An aluminium box keeps a circuit board dry inside a robot's flooded hull, down to 3 m of water. Design its cover.

The box is 206 × 146 mm outside with a flat top. From its centre, M5 threads lie at x ±30 and ±90 with y ±68, and at x ±98 with y ±22. An O-ring of 3 mm cord lies inside the threads, on a path of 180 × 120 mm. Its groove is 2.3 mm deep, so a cover that sits flat on the box squeezes it by 0.7 mm. The screw heads are 8.5 mm across, and the screws are 16 mm long in threads 12 mm deep.

Silt and rinsing water reach it, and it is opened for service. 40 a year.

What matters is that the cover stays flat over the O-ring. Three metres of water is 0.03 MPa. On a 6 mm plate resting on the 180 × 120 mm ring, that gives about 6 MPa and bends the middle by some 0.04 mm, far less than the 0.7 mm squeeze.

The thickness also suits the screws: 16 − 6 leaves 10 mm in the 12 mm threads, so they clamp before they bottom.

I use aluminium 6061-T6, like the box, so the two don't corrode each other in dirty water. It is laser cut and anodised. The seal's groove is in the box, so the cover needs no machining.

At 210 × 150 mm it stands 2 mm over the box all round. That puts each hole 7 mm from the edge, so the whole screw head is supported, and gives a lip to lift it by. The twelve holes are 5.5 mm.

The part in FreeCAD (millimetres):

```python
"""Box lid."""

import FreeCAD as App
import Part
from FreeCAD import Vector

BOX = (206, 146, 60)
BOX_LID = 6
BOX_SCREWS = [(x, b * 68) for x in (-90, -30, 30, 90) for b in (-1, 1)] + [(a * 98, y) for a in (-1, 1) for y in (-22, 22)]


def holes(d, points):
    return [Part.makeCylinder(d / 2, t, Vector(x, y, 0)) for x, y in points]


width = BOX[0] + 4
height = BOX[1] + 4
t = BOX_LID
corner = 2

plate = Part.makeBox(width, height, t, Vector(-width / 2, -height / 2, 0))
upright = [e for e in plate.Edges if e.BoundBox.ZLength > t / 2]
plate = plate.makeFillet(corner, upright)

result = plate.cut(holes(5.5, BOX_SCREWS))
Part.show(result)
```
